A robot arm stands on a hollow steel pedestal. This part joins the pedestal to the workshop floor.

- Pedestal: four 12 mm walls form a square, 850 mm over the outside at the foot, centred on the robot's upright axis. Four 12 mm ribs run along the square's two centre lines, from 260 mm off the axis out to the walls. All are mild steel and are welded on.
- Floor: concrete, drilled on site. It takes M20 bonded anchor rods, each allowed 25 kN of pull.
- Load: an emergency stop tips the pedestal with about 65 kN m, in any direction. The machine weighs about 1.6 t.
- Room on the floor: 1,250 mm square.
- Indoors, with coolant mist.
- 1,200 a year.

The plate has to spread 65 kN m over anchors that may each pull 25 kN. Twelve M20 rods, three along each side, stand 515 mm out from the centre lines at a pitch of 380. Tipped over a corner, the furthest one sees 65,000 × 633 / 2.17 million = 19 kN.

That rod stands 90 mm outside the pedestal's wall and bends the plate. Over a strip 180 mm wide and 25 mm thick the stress is 19,000 × 90 × 6 / (180 × 25²) = 91 MPa, which S235 bears easily, and S235 welds without preheating.

The outline is 1,130 mm square with its corners cut off by 110, where no anchor stands. A 500 mm hole in the middle saves nearly 39 kg and ends 10 mm short of the ribs. The anchor holes are 24 mm, so rods set slightly off still enter. Everything is a flat outline, so one laser cut makes the plate.

The part in FreeCAD (millimetres):

```python
"""Floor plate."""

import FreeCAD as App
import Part
from FreeCAD import Vector

CLEAR = {3: 3.4, 4: 4.5, 5: 5.5, 6: 6.6, 8: 9, 10: 11, 12: 13.5, 16: 17.5, 20: 24}
PLATE = 25
FLOOR_PLATE, FLOOR_CORNER = 1130, 110
FLOOR_HOLE = 500
ANCHOR_OUT = 515
ANCHOR_PITCH = 380


def octagon(side, corner):
    half, short = side / 2, side / 2 - corner
    return [(half, short), (short, half), (-short, half), (-half, short), (-half, -short), (-short, -half), (short, -half), (half, -short)]


ANCHORS = [point for along in (-ANCHOR_PITCH, 0, ANCHOR_PITCH) for out in (-ANCHOR_OUT, ANCHOR_OUT) for point in ((along, out), (out, along))]

corners = [Vector(x, y, 0) for x, y in octagon(FLOOR_PLATE, FLOOR_CORNER)]
plate = Part.Face(Part.makePolygon(corners + corners[:1])).extrude(Vector(0, 0, PLATE))

holes = [Part.makeCylinder(FLOOR_HOLE / 2, PLATE)]
holes += [Part.makeCylinder(CLEAR[20] / 2, PLATE, Vector(x, y, 0)) for x, y in ANCHORS]
plate = plate.cut(holes)

result = plate
Part.show(result)
```
